When a 200 A plug is pulled under load, an arc starts at the end of its 12.7 mm copper pin, inside a bushing bore whose lining gives off quenching gas. Design the tip that sits on the pin's end, fills the bore as the copper leaves it and helps to put the arc out; on plugging in, it enters first and guides the pin. It is held by a glass-fibre core, 6.35 mm across, that stands 56 mm out of the copper and has 2.5 mm cross holes at 8 and 48 mm. The bore has room for 67 mm beyond the copper. Volume is 100,000 a year.

The arc goes out sooner if it is squeezed between two walls that both give off gas. The tip is therefore an arc-quenching grade of acetal, and as thick as the copper, 12.7 mm, so that only a narrow gap is left in the bore.

It is 59 mm long and covers the core's end by 3 mm. Over the last 6 mm it narrows to 8.5 mm with rounded edges, which finds the bore when the worker aims from the end of a stick.

I mould it straight onto the core. The wall is then 3.2 mm instead of a solid 12.7 mm bar, which would sink or form voids. The acetal runs through both cross holes and locks there, so it can't slide off, and the core keeps its length as it shrinks. A shallow notch, 0.3 mm deep, runs round it 2.5 mm from the copper.

CAD program (CadQuery, mm):

```python
"""Arc follower."""

import cadquery as cq

IN = 25.4
ROD_D = IN / 2
ROD_L = 135.5
PIN_Z = 127
CORE_D = IN / 4
CORE_IN = 17
CORE_OUT = 56
CORE_HOLE, CORE_HOLE_ZS = 2.5, (PIN_Z - ROD_L, 8, 48)  # one for the small cross pin that holds the core in the copper, two that lock both ends of the follower
FOLLOWER_L, TIP_L, TIP_D = 59, 6, 8.5
NOTCH_Z, NOTCH_W, NOTCH_DEPTH = 2.5, 2, 0.4


def outline(*corners):
    """A sketch through the corners (u, v), or (u, v, radius) where they are rounded."""
    points = [c[:2] for c in corners]
    s = cq.Sketch().polygon(points + points[:1])
    for u, v, *radius in corners:
        if radius:
            s = s.reset().vertices(cq.selectors.NearestToPointSelector((u, v, 0))).fillet(*radius)
    return s.reset()


def make_follower_core():
    holes = (
        cq.Workplane("XZ")
        .pushPoints([(0, z) for z in CORE_HOLE_ZS])
        .circle(CORE_HOLE / 2)
        .extrude(CORE_D, both=True)
    )
    return (
        cq.Workplane("XY", origin=(0, 0, -CORE_IN))
        .circle(CORE_D / 2)
        .extrude(CORE_IN + CORE_OUT)
        .cut(holes)
    )


r = ROD_D / 2
profile = outline((0, 0), (r, 0, 0.5), (r, NOTCH_Z - NOTCH_W / 2), (r - NOTCH_DEPTH, NOTCH_Z, 1), (r, NOTCH_Z + NOTCH_W / 2),
                  (r, FOLLOWER_L - TIP_L, 6), (TIP_D / 2, FOLLOWER_L, 1), (0, FOLLOWER_L))

result = (
    cq.Workplane("XZ")
    .placeSketch(profile)
    .revolve(360, (0, 0, 0), (0, 1, 0))
    .cut(make_follower_core())
)
```
